Joins a bought pneumatic wheel to a driven axle on a tracked robot. Students must be able to pull it off by hand to change an inner tube. 16 a year.

Datum: the middle plane of the rim's 3 mm web, on the axle's axis.

- Rim: 48 mm centre hole, four 6.6 mm holes on a 70 mm circle, M6 × 12 bolts put in from the far side of the web. Beside the web the rim leaves 88 mm diameter free.
- The tyre's valve stem may come out on either side, midway between two bolts, at 34 mm radius.
- Axle: 34.99 mm, with a key 10 mm wide and 28 mm long that stands 2.3 mm proud.
- Spacers, 41 mm across, press on the ends at 28 mm on one side and 16 mm on the other. A nut clamps the row with 12 kN; on half of the hubs its own 44 mm face bears on the end at 16 mm.
- Torque up to 49 N m; radial load up to 1.5 kN.
- Dust and shocks.

Hand removal rules out a press fit. The bore is therefore 35 H7, which slides on the axle; the key carries the torque and the clamped ends hold the hub in place. Turned 6061-T6 is strong enough: 49 N m at 17.5 mm radius is 2.8 kN, and on 2.3 × 18 mm of straight key that makes 68 MPa.

The hub is 44 mm long, from 28 mm behind the web to 16 mm in front. A 47.8 mm spigot centres the rim. The flange behind it is 9 mm thick, so the M6 × 12 bolts fill its threads after passing the 3 mm web.

The flange is 82 mm across over its four bolt lobes, inside the rim's 88 mm. Between the lobes it is milled back to 50 mm, which keeps it clear of the valve whichever way round the wheel is fitted. The keyway is broached right through, 10 mm wide and 2.4 mm deep.

CAD program (CadQuery, mm):

```python
"""Wheel hub."""

import math
import cadquery as cq

RIM_WEB = 3
RIM_BORE = 48
RIM_PCD = 70
AXLE_D = 35
HUB_BACK = 28
HUB_FRONT = 16
HUB_FLANGE = (82, 9)
CUTTER_R = 6.5
AXLE_KEY = (10, 6, 3.7, 2.4)


def outline(plane, rounds):
    """A wire of arcs (x, y, radius) and their tangents, anticlockwise; a negative radius is an inside corner."""
    pairs = list(zip(rounds, rounds[1:] + rounds[:1]))
    normals = [math.atan2(b[1] - a[1], b[0] - a[0]) - math.acos((a[2] - b[2]) / math.dist(a[:2], b[:2])) for a, b in pairs]

    def on(arc, angle):
        return arc[0] + arc[2] * math.cos(angle), arc[1] + arc[2] * math.sin(angle)

    wire = plane.moveTo(*on(rounds[0], normals[0]))
    for (a, b), start, end in zip(pairs, normals, normals[1:] + normals[:1]):
        turn = (end - start) % math.tau if b[2] > 0 else -((start - end) % math.tau)
        wire = wire.lineTo(*on(b, start)).threePointArc(on(b, start + turn / 2), on(b, end))
    return wire.close()


def lobed(plane, core, pcd, across, angles=(45, 135, 225, 315)):
    """A round flange, cut away between its four screws."""
    lobe = (across - pcd) / 2
    aside = lobe + CUTTER_R + 1
    out = math.sqrt((core / 2 + CUTTER_R + 0.5) ** 2 - aside ** 2)
    arcs = ((0, 0, core / 2), (out, -aside, -CUTTER_R), (pcd / 2, 0, lobe), (out, aside, -CUTTER_R))
    rounds = []
    for angle in angles:
        c, s = math.cos(math.radians(angle)), math.sin(math.radians(angle))
        rounds += [(x * c - y * s, x * s + y * c, r) for x, y, r in arcs]
    return outline(plane, rounds)


face = -RIM_WEB / 2

# a pilot for the rim, and the flange that it is bolted to
pilot = (
    cq.Workplane("XY")
    .workplane(offset=1 - HUB_BACK)
    .circle((RIM_BORE - 0.2) / 2)
    .extrude(HUB_BACK - 1 + HUB_FRONT)
    .edges("%CIRCLE")
    .chamfer(0.5)
)
shoulder = cq.Workplane("XY").workplane(offset=-HUB_BACK).circle(43 / 2).extrude(1)
flange = lobed(
    cq.Workplane("XY").workplane(offset=face - HUB_FLANGE[1]), RIM_BORE + 2, RIM_PCD, HUB_FLANGE[0]
).extrude(HUB_FLANGE[1])

# the axle bore, with chamfered edges
hub = (
    pilot.union(shoulder)
    .union(flange)
    .faces(">Z")
    .workplane(origin=(0, 0, HUB_FRONT))
    .hole(AXLE_D)
    .faces("<Z or >Z")
    .edges(cq.selectors.RadiusNthSelector(0))
    .chamfer(0.5)
)

keyway = cq.Workplane("XY").box(AXLE_D / 2 + AXLE_KEY[3], AXLE_KEY[0], 200, centered=(False, True, True))
screws = (
    cq.Workplane("XY")
    .workplane(offset=face)
    .polarArray(RIM_PCD / 2, 45, 360, 4)
    .circle(6 / 2)
    .extrude(-HUB_FLANGE[1])
)

result = hub.cut(keyway).cut(screws)
```
